Needed: 50,000 a year of the battery holder under a toy quadcopter, which also clamps its four arms. Origin: midway between the rotors, at the height of the arms' axes; x ahead; sizes in mm.

- The frame above has a flat underside at z = 0. Its 1.4 screws reach 3.5 down, 20.4 out, 3 either side of each diagonal, and at (0, 20).
- Arms: tubes 2.5 square on the diagonals, inner ends 17.2 out, where two 0.6 motor leads turn aside to the frame's vents, 18 x 5 at (0, 15) and (0, -15); upright 1.3 holes 20.4 out. The frame grips their upper halves out to 26.
- Cell: 38.5 x 20 x 8.5, 11.5 g, may swell by 0.8. A child slides it in from the rear, either way up, without tools.
- Two 1.3 supply leads, 4.8 apart, cross (0, 20) and must not pull on their solder.
- The floor is 23.3 down; keep 10 clear.
- Landings press the cell down with 7 N.

The cell sets the tray: a bay 21 mm wide and 9.3 mm deep, with a flared mouth at the rear and a 2.2 mm stop in front. The underside ends 13 mm above the floor.

Holding the cell without tools is the job of a tongue cut free in the floor, 10 mm wide and 1 mm thick. Its catch stands 3 mm high behind the cell. Pressing it down takes 3 x 2,300 x 0.83 x 3 / 25.8³ = 1 N, at about 16 MPa, which ABS repeats without harm. On a landing the floor on both sides of the slits carries the cell.

Four arms take the lower halves of the tubes. Their faces stop 0.1 mm short of the frame, so the screws close on the tubes and not on plastic. Pegs enter the cross holes. A small jaw, 1 mm below the frame, squeezes the 1.3 mm leads.

It is injection moulded. The tray has walls of 1 mm and 1 degree of draft; the arms are 2.3 mm thick beside the tubes, where a sink mark does no harm. The sides of the arms, the jaw and the catch are drawn straight, up to 4 mm deep, and need the same 1 degree before the mould is cut. One slide, from the front, frees the thin wings under the front arms.

CAD program (CadQuery, mm):

```python
"""Cradle. Here z = 0 lies 2.5 above the arms' axes, so the frame's flat underside is at z = -2.5.
The code calls the frame the hub, and the arms' tubes booms."""

import math
import cadquery as cq

ROTOR_XY = 44  # each rotor axis from the two centre planes
ROTOR_R = ROTOR_XY * math.sqrt(2)
BOOM_Z = 23.3
RIM_Z = 25.8  # height above the floor of this program's z = 0
ARMS = [(45, 18, -1), (-45, 36, 1), (-135, 115, -1), (135, 78, 1)]
LEAD_IN = 0.3
BOOM_W, BOOM_BORE, BOOM_LENGTH = 2.5, 1.5, 39
BOOM_HOLE_AT = 3.2
BOOM_END = 6  # from the motor's axis
BOOM_START = ROTOR_R - BOOM_END - BOOM_LENGTH
ROOT_R = 0.4
SOCKET_BORE = 2.6
SOCKET_GRIP = 2.42
SOCKET_RIB_R = 0.25
HUB_WALL, HUB_DRAFT = 1, 1
SEAM_Z = BOOM_Z - RIM_Z
CLAMP_GAP = 0.1  # the screws draw it shut on the booms
ARM_ROOT, ARM_END, ARM_W, ARM_H, CHANNEL_W = BOOM_START - HUB_WALL, 26, 10, 4.9, 4.8
PEG_D, PEG_H = 1.25, 0.42  # a peg of each half stands in the boom's cross hole
CHANNEL_RIBS = (BOOM_START + 1, ARM_END - 1)  # crush ribs here grip the sides of each tube
CLAMP_R, CLAMP_PITCH, CLAMP_BOSS_D, CLAMP_BOSS_Z, CLAMP_PILOT_Z = BOOM_START + BOOM_HOLE_AT, 6, 3.4, -8.6, -7.6
HUB_FRONT = 20.1
HUB_REAR = -19.5
CELL_L = 38.5
CELL_W = 20
CELL_T = 8.5
CELL_SWELL, CELL_PLAY = 0.8, 0.5  # room over the cell and on each side of it
CELL_FRONT = HUB_FRONT - HUB_WALL - 0.2
BAY_W, BAY_FLOOR = CELL_W + 2 * CELL_PLAY, SEAM_Z - CELL_T - CELL_SWELL
CRADLE_TOP, CRADLE_BOTTOM = SEAM_Z - CLAMP_GAP, BAY_FLOOR - HUB_WALL
STOP_H, MOUTH_FLARE, MOUTH_L = 2.2, 0.5, 1.5
WING_X, WING_ROOT_Y, WING_Y, WING_Z, WING_TIP = 18.7, 12.8, 16.4, -10.4, 0.6
TONGUE_ROOT, TONGUE_W, TONGUE_SLIT = 5, 10, 1  # a spring tongue in the floor, which 1 N presses down
CATCH_X, CATCH_H, CATCH_CREST, CATCH_RAMP = CELL_FRONT - CELL_L - 0.2, 3, 1, 20  # it stands behind the cell either way up
FLOOR_VENT_X, FLOOR_VENT_L = 12, 8
JAW_Y = 20
JAW_L = 4
JAW_W = 8
JAW_GAP = 1
WIRE_BEND = 1.85
PILOT_14 = 1.1
DRAFT = math.tan(math.radians(HUB_DRAFT))
BAY_HALF = BAY_W / 2 + (CRADLE_TOP - BAY_FLOOR) * DRAFT  # at the cradle's top
CATCH_TAIL = CATCH_X - CATCH_CREST - CATCH_H / math.tan(math.radians(CATCH_RAMP))
DIAGONALS = [cq.Location((0, 0, 0), (0, 0, 1), heading) for heading, _, _ in ARMS]
CLAMP_SCREWS = [(diagonal * cq.Location((CLAMP_R, side * CLAMP_PITCH / 2, 0))).toTuple()[0] for diagonal in DIAGONALS for side in (1, -1)] + [(0, JAW_Y, 0)]


def hanging_cones(points, z, bottom_r, top_r, height):
    """Upright cones at these points, with their tops at z."""
    cone = cq.Solid.makeCone(bottom_r, top_r, height, cq.Vector(0, 0, -height))
    return cq.Workplane("XY", origin=(0, 0, z)).pushPoints(points).eachpoint(lambda loc: cone.moved(loc), True)


def boom_channels(way):
    """Half the room for each boom, above the seam (1) or below it (-1), with a lead-in, round its peg and crush ribs."""
    half, depth = SOCKET_BORE / 2, BOOM_W / 2
    flank = [(half, depth), (half + 0.02, LEAD_IN + CLAMP_GAP), (half + LEAD_IN, 0)]
    ribs = [(r, side * (SOCKET_GRIP / 2 + SOCKET_RIB_R)) for r in CHANNEL_RIBS for side in (1, -1)]
    channel = (
        cq.Workplane("YZ", origin=(BOOM_START, 0, 0))
        .polyline(flank + [(-y, z) for y, z in flank[::-1]])
        .close()
        .extrude(ARM_END - BOOM_START)
        .cut(hanging_cones([(CLAMP_R, 0)], depth, PEG_D / 2 - 0.05, PEG_D / 2, PEG_H))
        .cut(cq.Workplane("XY", origin=(0, 0, 2 * LEAD_IN)).pushPoints(ribs).circle(SOCKET_RIB_R).extrude(depth))
        .cut(hanging_cones(ribs, 2 * LEAD_IN, SOCKET_RIB_R / 3, SOCKET_RIB_R, LEAD_IN))
        .rotate((0, 0, 0), (1, 0, 0), 90 - 90 * way)
        .translate((0, 0, SEAM_Z))
    )
    return cq.Workplane("XY").newObject([channel.val().moved(diagonal) for diagonal in DIAGONALS])


def tray(x0, x1, half, z0):
    """A block that has this plan at the cradle's top and narrows down to z0 by the draft."""
    top = cq.Plane(origin=((x0 + x1) / 2, 0, CRADLE_TOP), xDir=(1, 0, 0), normal=(0, 0, -1))
    return cq.Workplane(top).rect(x1 - x0, 2 * half).extrude(CRADLE_TOP - z0, taper=HUB_DRAFT)


def battery_bay():
    """The room for the cell: open above and to the rear, with a flared mouth, and at the front open over the stop."""
    behind, stop = CATCH_TAIL - 2, HUB_FRONT - HUB_WALL
    sections = []
    for x, flare in ((HUB_REAR + MOUTH_L, 0), (HUB_REAR - MOUTH_L, 2 * MOUTH_FLARE)):
        flank = [(BAY_HALF + flare, CRADLE_TOP), (BAY_W / 2 + flare, BAY_FLOOR - flare)]
        outline = flank + [(-y, z) for y, z in flank[::-1]]
        sections.append(cq.Wire.makePolygon([cq.Vector(x, y, z) for y, z in outline], close=True))
    mouth = cq.Workplane(obj=cq.Solid.makeLoft(sections, True))
    return (
        tray(behind, stop, BAY_HALF, BAY_FLOOR)
        .union(tray(stop - 1, HUB_FRONT, BAY_HALF, BAY_FLOOR + STOP_H))
        .union(mouth)
    )


def cradle_wings():
    """A thin wing on each side of the cradle's front, under the arm."""
    root = BAY_HALF + HUB_WALL / 2
    return (
        cq.Workplane("YZ", origin=(WING_X, 0, 0))
        .polyline([(root, CRADLE_TOP), (root, CRADLE_BOTTOM + WING_TIP), (WING_Y, WING_Z - WING_TIP), (WING_Y, WING_Z),
                   (WING_ROOT_Y, -ARM_H), (WING_ROOT_Y, CRADLE_TOP)])
        .close()
        .extrude(HUB_FRONT - WING_X)
        .mirror("XZ", union=True)
        .intersect(tray(WING_X, HUB_FRONT, WING_Y + 1, CRADLE_BOTTOM))
    )


def cradle_lead_ways():
    """Notches through which the motors' leads turn out of the booms toward the hub's vents."""
    return (
        cq.Workplane("XY")
        .box(2 * WIRE_BEND, 3 * WIRE_BEND, BOOM_BORE / 2, centered=False)
        .translate((BOOM_START - 2 * WIRE_BEND, -BOOM_BORE / 2, SEAM_Z - BOOM_BORE / 2))
        .rotate((0, 0, 0), (0, 0, 1), ARMS[0][0])
        .mirror("XZ", union=True)
        .mirror("YZ", union=True)
    )


def cradle_tongue():
    """The tongue's free end: a square catch, a rounded crest, and a ramp that is also the tab to release it by."""
    crest, top = CATCH_X - CATCH_CREST, BAY_FLOOR + CATCH_H
    return (
        cq.Workplane("XZ", origin=(0, TONGUE_W / 2, 0))
        .polyline([(HUB_REAR + MOUTH_L, CRADLE_BOTTOM), (HUB_REAR + MOUTH_L, BAY_FLOOR), (CATCH_X, BAY_FLOOR), (CATCH_X - 0.03, top), (crest, top),
                   (CATCH_TAIL, BAY_FLOOR), (CATCH_TAIL, CRADLE_BOTTOM)])
        .close()
        .extrude(TONGUE_W)
        .edges(">Z and |Y")
        .fillet(ROOT_R)
    )


def catch_hollow():
    """Cored out from below, to keep the wall even."""
    slope = math.tan(math.radians(CATCH_RAMP))
    front, top = CATCH_X - HUB_WALL, BAY_FLOOR + CATCH_H - HUB_WALL - 0.1
    return (
        cq.Workplane("XZ", origin=(0, TONGUE_W / 2 - HUB_WALL, 0))
        .polyline([(front, CRADLE_BOTTOM), (front - 0.05, top), (front - (top - CRADLE_BOTTOM) / slope, CRADLE_BOTTOM)])
        .close()
        .extrude(TONGUE_W - 2 * HUB_WALL)
    )


def make_cradle():
    """An open tray for the cell, with four arms that clamp the booms against the hub."""
    top = cq.Workplane("XY", origin=(0, 0, CRADLE_TOP))
    cradle = tray(HUB_REAR, HUB_FRONT, BAY_HALF + HUB_WALL, CRADLE_BOTTOM).union(cradle_wings())
    # arms
    for start, width in ((ARM_ROOT, CHANNEL_W), (CLAMP_R, ARM_W)):
        cradle = cradle.union(
            top.polarArray((start + ARM_END) / 2, 45, 360, 4).rect(ARM_END - start, width).extrude(-ARM_H - CRADLE_TOP)
        )
    # jaw for the supply leads
    jaw_end, jaw_top = JAW_Y + JAW_L / 2, SEAM_Z - JAW_GAP
    for width, length, height in ((JAW_W, JAW_L, HUB_WALL + 0.2), (CLAMP_BOSS_D - 1, jaw_end - BAY_HALF, 2 * HUB_WALL)):
        cradle = cradle.union(
            cq.Workplane("XY", origin=(0, jaw_end - length, jaw_top - height))
            .box(width, length, height, centered=(True, False, False))
        )
    # screw bosses
    cradle = (
        cradle
        .union(hanging_cones(CLAMP_SCREWS, CRADLE_TOP, CLAMP_BOSS_D / 2 - 0.1, CLAMP_BOSS_D / 2, CRADLE_TOP - CLAMP_BOSS_Z))
        .cut(hanging_cones(CLAMP_SCREWS, CRADLE_TOP, PILOT_14 / 2 - 0.04, PILOT_14 / 2 + 0.02, CRADLE_TOP - CLAMP_PILOT_Z))
        .cut(hanging_cones(CLAMP_SCREWS, CRADLE_TOP, PILOT_14 / 2, PILOT_14 / 2 + LEAD_IN, LEAD_IN))
    )
    cradle = cradle.cut(battery_bay()).cut(cradle_lead_ways()).cut(boom_channels(-1))
    # two slits free the tongue from the rails that the cell slides on
    slits = (
        cq.Workplane("XY", origin=(0, 0, CRADLE_BOTTOM))
        .pushPoints([(HUB_REAR, side * (TONGUE_W + TONGUE_SLIT) / 2) for side in (1, -1)])
        .slot2D(2 * (TONGUE_ROOT - HUB_REAR), TONGUE_SLIT)
        .extrude(HUB_WALL)
    )
    vent = (
        cq.Workplane("XY", origin=(FLOOR_VENT_X, 0, CRADLE_BOTTOM))
        .rect(FLOOR_VENT_L, TONGUE_W)
        .extrude(HUB_WALL)
        .edges("|Z")
        .fillet(2)
    )
    return cradle.cut(slits).cut(vent).union(cradle_tongue()).cut(catch_hollow())


result = make_cradle()
```
